- Six mains semiconductors must be pressed on an earthed heat sink through an unbroken insulating pad, each with at least 30 N, for the life of the product.
- Datum: x from the sink's front end, z from the circuit board's far face, 1.6 below the one that the sink stands on, depth from the face of a ledge on the sink.
- Ledge: z 30.25 to 35.25, with M3 threads at z 32.75, x 10, 28, 46, 64, 82 and 100.
- Packages: centred at the same x, 15.9 wide, z 5.3 to 26.2; their faces lie 2.0 deeper than the ledge.
- Bare live leads leave the packages at z 5.3. Keep at least 4 mm of surface between them and anything earthed.
- A transformer core passes at z 37.4; stay 1 mm clear.
- Up to 100 °C, no motion.
- 50,000 a year.

One comb serves all six devices: a spine screwed to the ledge and a finger, 10 wide, for each. Separate clips would mean six parts to align.

Each finger leaves the ledge, slopes 14.35° down to the package and turns up again at a knee at z 13.6, so a smooth bend presses and no edge digs in. The knee is about 2 from the package's middle. The tip ends at z 10.6, or 10.4 once the finger is bent back by its package, more than 5 above the live leads.

From ledge to knee the finger is 16.7 long. In 0.6 strip its stiffness is 3 × 190,000 × 0.18 / 16.7³ = 22 N/mm, so forming it 1.6 further than it sits gives 35 N. The root then sees 35 × 16.7 × 6 / (10 × 0.6²) = 974 MPa. Only hard spring strip stands that, hence stainless 301, blanked and formed.

The program draws the clip free, as it must leave the tool, with the knees 3.6 below the ledge's face. With the knees formed only to the packages' faces, 2.0 below the ledge's, it would not press at all.

The spine ends at z 35.75, 1.6 below the core. Corners are rounded to 1.

CAD program (CadQuery, mm):

```python
"""Device clip, drawn free. Screwed down, each finger is bent back by 1.6 and presses its device on the pad with about 35 N.

The sink's front end is at x = 22, y is the height from the circuit board's far face, and z = 0 lies on the sink's ledge, with the devices toward -z.
"""

import math
import cadquery as cq

M3 = 3
M3_CLEAR = 3.2
FILM = 0.5
SINK_Y = 24
DEVICE_THICK = 5
LEDGE_Y, LEDGE_Z = 16.5, 32.75
CLIP_THICK, CLIP_R, CLIP_FINGER, CLIP_ROOT_Z, CLIP_BEND_Z, CLIP_ANGLE, CLIP_TIP = 0.6, 2.4, 10, 29.5, 28, 14.35, 3
CLIP_PRESS = 1.6  # the free knees lie this much deeper than the devices' faces
INPUT_SINK = dict(x=(22, 132), devices=(32, 50, 68, 86, 104, 122))

CLIP_TOP_Z = LEDGE_Z + M3
CLIP_DROP = SINK_Y - FILM - DEVICE_THICK - LEDGE_Y + CLIP_PRESS + (CLIP_R + CLIP_THICK / 2) * (1 / math.cos(math.radians(CLIP_ANGLE)) - 1)
CLIP_KNEE_Z = CLIP_BEND_Z - CLIP_DROP / math.tan(math.radians(CLIP_ANGLE))


def comb(tip):
    """Outline of the clip: a spine, and a finger and a screw hole for each device."""
    row = INPUT_SINK["devices"]
    depth = 4 * CLIP_DROP
    base = cq.Workplane("XY", origin=(0, 0, -depth / 2))
    spine = (
        base.center((row[0] + row[-1]) / 2, (CLIP_TOP_Z + CLIP_ROOT_Z) / 2)
        .rect(row[-1] - row[0] + CLIP_FINGER, CLIP_TOP_Z - CLIP_ROOT_Z)
        .extrude(depth)
    )
    fingers = (
        base.pushPoints([(x, (CLIP_TOP_Z + tip) / 2) for x in row])
        .rect(CLIP_FINGER, CLIP_TOP_Z - tip)
        .extrude(depth)
    )
    holes = base.pushPoints([(x, LEDGE_Z) for x in row]).circle(M3_CLEAR / 2).extrude(depth)
    return spine.union(fingers).edges("|Z").fillet(1).cut(holes)


middle, knee = CLIP_THICK / 2, CLIP_THICK / 2 - CLIP_DROP
end_y = CLIP_KNEE_Z - 2 * CLIP_TIP
end_z = knee + 2 * CLIP_TIP * math.tan(math.radians(CLIP_ANGLE))

# Corners of the sheet's two sides, mitred at the bends
half = CLIP_THICK / 2
shift = half * math.tan(math.radians(CLIP_ANGLE / 2))
slant = half / math.cos(math.radians(CLIP_ANGLE))
bend_top, bend_bottom = (CLIP_BEND_Z - shift, middle + half), (CLIP_BEND_Z + shift, middle - half)
knee_top, knee_bottom = (CLIP_KNEE_Z, knee + slant), (CLIP_KNEE_Z, knee - slant)

x0, x1 = INPUT_SINK["x"]
clip = (
    cq.Workplane("YZ", origin=(x0, 0, 0))
    .polyline([
        (CLIP_TOP_Z + 1, middle + half), bend_top, knee_top, (end_y, end_z + slant),
        (end_y, end_z - slant), knee_bottom, bend_bottom, (CLIP_TOP_Z + 1, middle - half),
    ])
    .close()
    .extrude(x1 - x0)
)
for (y, z), radius in [
    (bend_bottom, CLIP_R),
    (bend_top, CLIP_R + CLIP_THICK),
    (knee_top, CLIP_R),
    (knee_bottom, CLIP_R + CLIP_THICK),
]:
    clip = clip.edges(cq.selectors.NearestToPointSelector(((x0 + x1) / 2, y, z))).fillet(radius)

result = clip.intersect(comb(CLIP_KNEE_Z - CLIP_TIP))
```
